Four posts hold the upper half of a delivery robot above its chassis; we need 12,000 a year.

Each stands on a flat steel plate and carries a flat 3 mm deck whose underside is 176 mm higher. Both have a 6.6 mm hole on the post's axis, reached from below the plate and from above the deck. Just under the deck the post passes a 21 mm hole in a plastic cover. The front and rear pairs are 220 mm apart.

Loads: at most 170 N of weight on each post, and a person's push of 100 N, 723 mm above the deck. The posts are the only link between the two levels, so they must also resist sway. Indoor air, no water.

The posts have to keep the deck level and stop it swaying. The push tips the deck with 72 N m, and the bending at the posts' upper ends adds 4 × 2.2 = 9 N m. Together they put about 81 / (2 × 0.22) = 184 N of pull or thrust on each post. Sway is the more telling load: 25 N per post over half the length bends each end with 2.2 N m.

A thin rod would do for strength, but its end face would rock on the plate. A 20 mm bar passes the cover's hole, and an M6 screw tightened to about 8 kN keeps its face closed up to roughly 8,000 × 20 / 8 = 20 N m.

So it is bright round bar, faced to 176 mm and tapped M6 in both ends. The thread is 16 mm deep in a 21.5 mm hole, which leaves room for chips and the tap's lead. Both ends are alike, so a post can't go in upside down. Free-cutting steel suits a part that is all facing, drilling and tapping. Zinc plating is enough indoors.

The model, in build123d:

```python
"""Deck post."""

import math
from build123d import *

DECK_Z = 277
CHASSIS_Z = 95
CHASSIS_T = 6
CHASSIS_TOP = CHASSIS_Z + CHASSIS_T
BAR_CHAMFER = 0.5
POST_D, POST_L, POST_TAP, POST_DRILL = 20, DECK_Z - CHASSIS_TOP, 16, 21.5


def across(axis, level):
    """The sketch plane across an axis: (y, z) for X, (x, z) for Y, (x, y) for Z."""
    return {"X": Plane.YZ.offset(level), "Y": Plane.XZ.offset(-level), "Z": Plane.XY.offset(level)}[axis]


def rods(axis, centres, d, start, end, draft=0):
    """Round bosses or holes along an axis; with draft they narrow toward the end."""
    way = Vector(*(float(axis == a) for a in "XYZ")) * math.copysign(1, end - start)
    length = abs(end - start)
    planes = [Plane(across(axis, start).from_local_coords(c), z_dir=way) for c in centres]
    if draft:
        return [Solid.make_cone(d / 2, d / 2 - length * math.tan(math.radians(draft)), length, p) for p in planes]
    return [Solid.make_cylinder(d / 2, length, p) for p in planes]


def rod(d, start, end):
    return rods("Z", [(0, 0)], d, start, end)


def turned(*profile):
    """A profile of (radius, z) revolved about z."""
    with BuildPart() as solid:
        with BuildSketch(Plane.XZ):
            Polygon(*profile, align=None)
        revolve(axis=Axis.Z)
    return solid.part


def cut(*tools):
    for tool in tools:
        add(tool, mode=Mode.SUBTRACT)


def tapped_bar(length):
    """A round bar with both ends chamfered."""
    with BuildPart() as bar:
        add(rod(POST_D, 0, length))
        chamfer(bar.edges().filter_by(GeomType.CIRCLE), BAR_CHAMFER)
    return bar.part


with BuildPart() as post:
    add(tapped_bar(POST_L))
    for z, way in ((0, 1), (POST_L, -1)):
        cut(turned((0, z), (3, z), (3, z + way * POST_TAP), (2.5, z + way * POST_TAP), (2.5, z + way * (POST_DRILL - 1.5)), (0, z + way * POST_DRILL)))

result = post.part
```
